Third of four double gears in a greased toy gearbox, this one turns freely on a fixed 1.2 mm steel pin. Heights start at the post that it rests on. A parallel pin 6.3 mm away carries both mates: an 11-tooth driving pinion from 3.1 to 5.4 mm, shifted +0.3, and a 31-tooth driven wheel from 0.4 to 2.9 mm, shifted -0.3. All teeth are module 0.3 at 20 degrees, and each stage reduces by 31:11. The next gear on this pin begins at 5.1 mm, and a neighbouring wheel sweeps over at 5.4 mm. The motor's 10-tooth pinion stands 6.3 mm away on the other side, from 6.1 to 8.1 mm, and this gear's wheel passes down through its teeth when it is put in. Peak torque is 7.9 N·mm; free speed is about 650 rpm. Yearly need: 40,000.

The gear needs a 31-tooth wheel above and an 11-tooth pinion below, moulded in one piece so that no joint carries the torque.

The wheel is 1.4 mm thick, inside the height of its driver. The pinion is 3.4 mm long and covers the driven wheel's full 2.5 mm. At peak its tooth force is 7.9 / 1.65 = 4.8 N. With a form factor of about 0.3 the root stress is 4.8 / (2.5 x 0.3 x 0.3) = 21 MPa, which acetal carries.

The bore is 1.26 mm, so the gear runs on the pin with 0.06 mm of play, and has a lead-in at the foot. A 2.8 mm hub stands 0.1 mm above the wheel, so the next gear touches only the hub.

Injection moulding leaves a gate stub. It lies in a pit 1.6 mm wide and 0.5 mm deep in the wheel's top, below the face that other gears pass.

CAD program (build123d, mm):

```python
"""Third gear."""

from math import acos, cos, pi, radians, sin, tan
from build123d import *

LEAD_IN = 0.3
PRESSURE_ANGLE, SHIFT, ADDENDUM, DEDENDUM, BACKLASH = 20, 0.3, 1, 1.25, 0.06
STAGES = [(0.3, 10, 32), (0.3, 11, 31), (0.3, 11, 31), (0.3, 11, 31), (0.4, 10, 27)]  # module, pinion, wheel; 193:1
CENTRES = [module * (pinion + wheel) / 2 for module, pinion, wheel in STAGES]
PIN_B = CENTRES[4]
PIN_A = PIN_B + CENTRES[3]
MOTOR_Y = PIN_A + CENTRES[0]
GEARS = [(PIN_A, 7.9, 9.8, 11, 11.1), (PIN_B, 5.9, 8.2, 9.4, 9.4), (PIN_A, 2.9, 6.3, 7.7, 7.8), (PIN_B, -2.9, 3.2, 5.7, 5.8)]
GEAR_BORE = 1.26
GEAR_HUB_D = 2.8
GATE_R = 3
GATE_PIT_D, GATE_PIT = 1.6, 0.5  # a compound gear's pin gate is sunk, so that its stub stays below the running face
BASE = (Align.CENTER, Align.CENTER, Align.MIN)
TOP = (Align.CENTER, Align.CENTER, Align.MAX)
SIDES = (1, -1)  # the two flanks of a tooth


def toothed(stage, wheel, facing):
    """Involute outline of a stage's wheel or pinion. Toward its mate (degrees) a pinion shows a tooth and a wheel a gap.
    The first stage stands the other way: the third wheel drops in through the gap of the motor's pinion."""
    module, teeth, shift = STAGES[stage][0], STAGES[stage][2 if wheel else 1], -SHIFT if wheel else SHIFT
    pressure, pitch_r, step = radians(PRESSURE_ANGLE), module * teeth / 2, 2 * pi / teeth
    base, tip, root = pitch_r * cos(pressure), pitch_r + module * (ADDENDUM + shift), pitch_r - module * (DEDENDUM - shift)
    start, gap = max(base, root), wheel if stage else not wheel

    def point(r, middle, side):
        roll = acos(min(base / r, 1))
        half = (pi / 2 + 2 * shift * tan(pressure) - BACKLASH / 2 / module) / teeth + tan(pressure) - pressure - tan(roll) + roll
        return r * cos(middle + side * half), r * sin(middle + side * half)

    with BuildSketch() as outline:
        with BuildLine():
            for k in range(teeth):
                middle = radians(facing) + (k + gap / 2) * step
                for side in SIDES:
                    ThreePointArc(*[point(r, middle, side) for r in (start, (start + tip) / 2, tip)])
                    if root < start:
                        Line(point(root, middle, side), point(start, middle, side))
                Line(point(tip, middle, -1), point(tip, middle, 1))
                Line(point(root, middle, 1), point(root, middle + step, -1))
        make_face()
    return outline.sketch


def mouth(d):
    """Cutter for the lead-in of a hole that starts on z = 0 and runs up."""
    with BuildPart() as cutter:
        Cone(d / 2 + LEAD_IN, d / 2, LEAD_IN, align=BASE)
    return cutter.part


k = 2

at, foot, wheel_foot, wheel_top, hub_top = GEARS[k]
before, after = ([MOTOR_Y] + [gear[0] for gear in GEARS])[k], ([gear[0] for gear in GEARS] + [0])[k + 1]
with BuildPart() as part:
    extrude(toothed(k + 1, False, 90 if after > at else -90), amount=wheel_foot - foot, dir=(0, 0, 1))
    extrude(Pos(0, 0, wheel_foot - foot) * toothed(k, True, 90 if before > at else -90), amount=wheel_top - wheel_foot, dir=(0, 0, 1))
    with Locations((0, 0, wheel_foot - foot)):
        Cylinder(GEAR_HUB_D / 2, hub_top - wheel_foot, align=BASE)
    Cylinder(GEAR_BORE / 2, hub_top - foot, align=BASE, mode=Mode.SUBTRACT)
    add(mouth(GEAR_BORE), mode=Mode.SUBTRACT)
    with Locations((GATE_R, 0, wheel_top - foot)):
        Cylinder(GATE_PIT_D / 2, GATE_PIT, align=TOP, mode=Mode.SUBTRACT)

result = part.part
```
